Behind the chest of a small teaching robot, an LED display module needs a stop so that a child's finger can't push it in. Fifty are needed a year. Datum: the display's middle, in mm.

- The module's back is flat, 32 × 32. A chip 15.4 × 7.5 stands 2.4 proud at its middle. A plug leaves straight back, its lower edge 12.7 above the middle.
- Two ribs, 3 thick, inner faces at x ±16.5, have slots 3.3 × 8.3 centred 6 below the middle.
- Two side walls, 3 thick, inner faces at x ±29.5, have slots 3.3 × 5.3 at the same height.
- Between rib and wall, at x 24.5 to 29.5, a servo's screw block comes down to 1.1 above the middle.
- The part should also hold ribs and walls at their spacing.
- Worst push on the display: 30 N.

One flat plate can be both stop and spacer if its width steps down outward. I take 3 mm plywood, laser-cut, to suit the slots.

The middle is 33 mm wide and 20 mm high, and its shoulders set the gap between the ribs. Wings 8 mm high pass through the ribs and end at 59 mm overall, where their shoulders meet the side walls. Tabs 5 mm high go on through the walls to 65 mm. Their ends have 0.5 mm chamfers to find the slots.

The wings sit at the plate's lower edge, with their top 2 mm below the display's middle. Centred wings would run into the servo's screw block. The upper edge, 10 mm above the middle, stays 2.7 mm under the plug.

An 18 × 10 window clears the chip. It leaves 10 mm of height, so a 30 N push at mid-span gives 30 × 33/4/(10 × 3²/6) = 16.5 MPa, which plywood stands.

The part in build123d (millimetres):

```python
"""Matrix seat. The display module's back stops on it. Its shoulders space the ribs, its wings pass through them up to the side walls, and its tabs go on through the walls; the origin is behind the display's middle, and y points up"""

from build123d import *

T = 3  # plywood
CORNER_R, TAB_LEAD = 1, 0.5
SIDE_X = 32.5  # outer faces of the side walls
INNER_X = 19.5  # outer faces of the ribs
RIB_GAP = 2 * (INNER_X - T)  # between the ribs
MATRIX_Z = 60
SEAT_H, SEAT_WINDOW, SEAT_WING, SEAT_TAB = 20, (18, 10), 8, 5  # the plate behind the matrix
SEAT_WING_Z = MATRIX_Z - (SEAT_H - SEAT_WING) / 2

with BuildPart() as seat:
    with BuildSketch() as plan:
        Rectangle(RIB_GAP, SEAT_H)
        with Locations((0, SEAT_WING_Z - MATRIX_Z)):
            Rectangle(2 * (SIDE_X - T), SEAT_WING)
            Rectangle(2 * SIDE_X, SEAT_TAB)
        ends = plan.vertices().group_by(Axis.X)
        chamfer(ends[0] + ends[-1], TAB_LEAD)
        RectangleRounded(*SEAT_WINDOW, CORNER_R, mode=Mode.SUBTRACT)  # clears the driver chip
    extrude(amount=T)

result = seat.part
```
